- Holds 40 cuvettes upright for a robot gripper, and is lifted off for filling.
- Datum: middle of the rack's place on a flat deck; x to the right, y toward the arm.
- Deck pins, 8 mm high: 6 mm diameter at (−146, −30), 8 mm at (146, 30). It must not fit the wrong way round.
- Room: 350 mm in x, 134.5 in y.
- Cuvettes: foot 12.5 mm square, 45 high. Some widen to 19.4 mm in x near the top, and to 24.6 over the plugs above it. The top may lean 2 mm at most.
- The gripper opens along y; its fingers then reach 17 mm from the cuvette's middle.
- The arm reaches no pocket beyond y = 30, and only if the cuvette's foot is at least 6 mm above the deck.
- Water, solvents, temperature swings of 20 K.
- 200 a year.

Forty identical pockets in a block suit milling: one subprogram cuts a pocket and steps on. Acetal stands water and most solvents, and doesn't scratch cuvettes.

Rows are 24 mm apart. The next cuvette's face is then at 17.75 mm, less 0.2 mm of play, just clear of the open fingers at 17 as long as the cuvettes stand upright on their flat feet. Columns at 26 mm leave 1.4 mm between the plugs of upright neighbours. Ten by four fits a plate of 315 × 134 × 20 mm. The field sits 7 mm forward, which puts the last row at y = 29, within the arm's reach.

Pockets are 12.9 mm square and 14 deep, over a 6 mm floor. Below the chamfered mouth 13 mm guide the cuvette, so its top can lean 0.4 × 45 / 13 = 1.4 mm. Round reliefs clear the cuvette's corners, and a 1 mm chamfer guides it in.

The 6.2 mm hole locates the rack. The 8.2 mm hole is a slot along x, because acetal grows about 0.6 mm between the pins over 20 K.

CAD program (CadQuery, mm):

```python
"""Cuvette rack."""

import cadquery as cq

RACK = (315, 134, 20)
RACK_RADIUS = 6
COLUMNS, COLUMN_PITCH, ROWS, ROW_PITCH, ROW_SHIFT = 10, 26, 4, 24, -7
POCKET = 12.9
POCKET_DEPTH = 14
POCKET_RELIEF = 3.4
RACK_PIN_X, RACK_PIN_Y, RACK_SLOT, LEAD_IN = 146, (-30, 30), 2, 1  # one pin lies in a slot, so that the rack can grow
RACK_PIN_D, RACK_PIN_PLAY, RACK_PIN_DEPTH = (6, 8), 0.2, 10  # the pins differ, so that a rack seats one way only


def lead_in(side, top):
    """The chamfer round the mouth of a square pocket."""
    return (
        cq.Workplane("XY", origin=(0, 0, top - LEAD_IN))
        .rect(side + 2 * LEAD_IN, side + 2 * LEAD_IN)
        .extrude(2 * LEAD_IN)
        .edges("|Z")
        .fillet(LEAD_IN + 0.5)
        .faces("<Z")
        .edges()
        .chamfer(LEAD_IN)
    )


POCKETS = [((i - (COLUMNS - 1) / 2) * COLUMN_PITCH, (k - (ROWS - 1) / 2) * ROW_PITCH + ROW_SHIFT) for k in range(ROWS) for i in range(COLUMNS)]
RACK_PIN_AT, RACK_PIN_HOLES = [(i * RACK_PIN_X, y) for i, y in zip((-1, 1), RACK_PIN_Y)], [d + RACK_PIN_PLAY for d in RACK_PIN_D]

part = cq.Workplane("XY").rect(*RACK[:2]).extrude(RACK[2]).edges("|Z").fillet(RACK_RADIUS)

pocket = (
    cq.Workplane("XY", origin=(0, 0, RACK[2] - POCKET_DEPTH))
    .rect(POCKET, POCKET)
    .extrude(POCKET_DEPTH)
    .rarray(POCKET - 2, POCKET - 2, 2, 2)
    .circle(POCKET_RELIEF / 2)
    .extrude(POCKET_DEPTH)
    .union(lead_in(POCKET, RACK[2]))
)
part = part.cut(cq.Workplane("XY").pushPoints(POCKETS).eachpoint(lambda loc: pocket.val().moved(loc)))

pin_hole = cq.Workplane("XY").pushPoints(RACK_PIN_AT[:1]).circle(RACK_PIN_HOLES[0] / 2).extrude(RACK_PIN_DEPTH)
pin_slot = (
    cq.Workplane("XY")
    .pushPoints(RACK_PIN_AT[1:])
    .slot2D(RACK_SLOT + RACK_PIN_HOLES[1], RACK_PIN_HOLES[1])
    .extrude(RACK_PIN_DEPTH)
)

result = part.cut(pin_hole).cut(pin_slot)
```
